Landing gear of a spraying drone: two legs stand on each skid, and a fitting joins every leg to its skid. 8,000 a year.

From the skid's axis:
- The skid is an 18 mm tube with a 2 mm wall. It runs through, level, and must not slide or turn.
- The leg is the same tube, square to the skid, and the pair leans by 22°. It arrives from above and may rest on the skid.
- Neither tube may be drilled here, as both are laminate.
- The ground is 17 mm below the skid's axis.
- A hard landing puts 184 N upward on the leg.
- Gear is taken apart with hand tools after damage.
- The place is wet and muddy, so anything that swells must still hold.

With drilling ruled out, the tee has to clamp both tubes. It is moulded in PA6-GF30, 24 mm round, so it stays 5 mm above the ground. The leg's end stands directly on the skid, and most of the landing load bypasses the plastic.

One slit runs down the leg's socket into the skid's seat, so two M3 screws close both. The order matters: a tight leg would hold the jaws open over a loose skid. The seat is therefore reamed to 17.97 mm, while the socket is drilled to 18.26 mm. The jaws reach the skid first, and then close on the leg.

The screws pass through ears 40 mm up the leg from the skid's axis. The ring hinges at its underside, which gives them a long lever over the skid. Nylon swells as it takes up water. The moulding is conditioned before reaming, so that the seat doesn't grow loose in service. All three mouths are countersunk to 19.5 mm for easy entry.

The model, in CadQuery:

```python
"""Skid tee. The origin is on the skid's axis; x runs along the skid, and z up the leg, 22° from the vertical. The jaws close on the skid first; the socket's play lets the screws squeeze it before they grip the leg."""

import math
import cadquery as cq

DRAFT = 1.5
LEG_D = 18
FITTING_D = 24
TEE_H = 48
TEE_L = 32
TEE_CORE = 16
TEE_EAR = (16, 40)
TEE_EAR_HALF = 7.5
TEE_SEAT, TEE_MOUTH, TEE_SOCKET = LEG_D - 0.03, 19.5, 18.26  # the skid's reamed seat, the lead-ins, and the leg's socket (23/32 inch drill)


def tan(degrees):
    return math.tan(math.radians(degrees))


def tee_slit():
    """Feature: the slit that lets the tee grip both tubes."""
    top = 0.9 + (TEE_H - 2) * tan(0.55)
    return (
        cq.Workplane("YZ")
        .polyline([(-0.9, 2), (0.9, 2), (top, TEE_H), (-top, TEE_H)])
        .close()
        .extrude(22, both=True)
    )


drilled = True

x, z = TEE_EAR
skid = cq.Workplane("YZ", origin=(-TEE_L / 2, 0, 0))
leg = cq.Workplane("XY").circle((FITTING_D - 0.6) / 2).extrude(TEE_H)
ears = (
    cq.Workplane("XZ", origin=(0, 0, z))
    .placeSketch(cq.Sketch().rect(2 * (x + 5), 11).vertices().fillet(4.5))
    .extrude(TEE_EAR_HALF, both=True, taper=DRAFT)
)
skid_core = skid.circle(TEE_CORE / 2).extrude(TEE_L, taper=-1)
leg_core = (
    cq.Workplane("XY", origin=(0, 0, 2))
    .circle((TEE_CORE - 0.6) / 2)
    .extrude(TEE_H - 2, taper=-1.2)
)

tee = (
    skid.circle(FITTING_D / 2)
    .extrude(TEE_L)
    .union(leg)
    .union(ears)
    .cut(skid_core)
    .cut(leg_core)
    .cut(tee_slit())
)

if drilled:
    end = TEE_L / 2
    lead = (TEE_MOUTH - TEE_SEAT) / 2
    seat = (
        cq.Workplane("XZ")
        .polyline([
            (-end, 0),
            (-end, TEE_MOUTH / 2),
            (-end + lead, TEE_SEAT / 2),
            (end - lead, TEE_SEAT / 2),
            (end, TEE_MOUTH / 2),
            (end, 0),
        ])
        .close()
        .revolve(360, (0, 0), (1, 0))
    )
    socket = (
        cq.Workplane("XZ")
        .polyline([
            (0, -3.4),
            (TEE_SOCKET / 2, 2),
            (TEE_SOCKET / 2, TEE_H - (TEE_MOUTH - TEE_SOCKET) / 2),
            (TEE_MOUTH / 2, TEE_H),
            (0, TEE_H),
        ])
        .close()
        .revolve(360, (0, 0), (0, 1))
    )
    screws = (
        cq.Workplane("XZ")
        .pushPoints([(-x, z), (x, z)])
        .circle(3.2 / 2)
        .extrude(TEE_EAR_HALF, both=True)
    )
    tee = tee.cut(seat).cut(socket).cut(screws)

result = tee
```
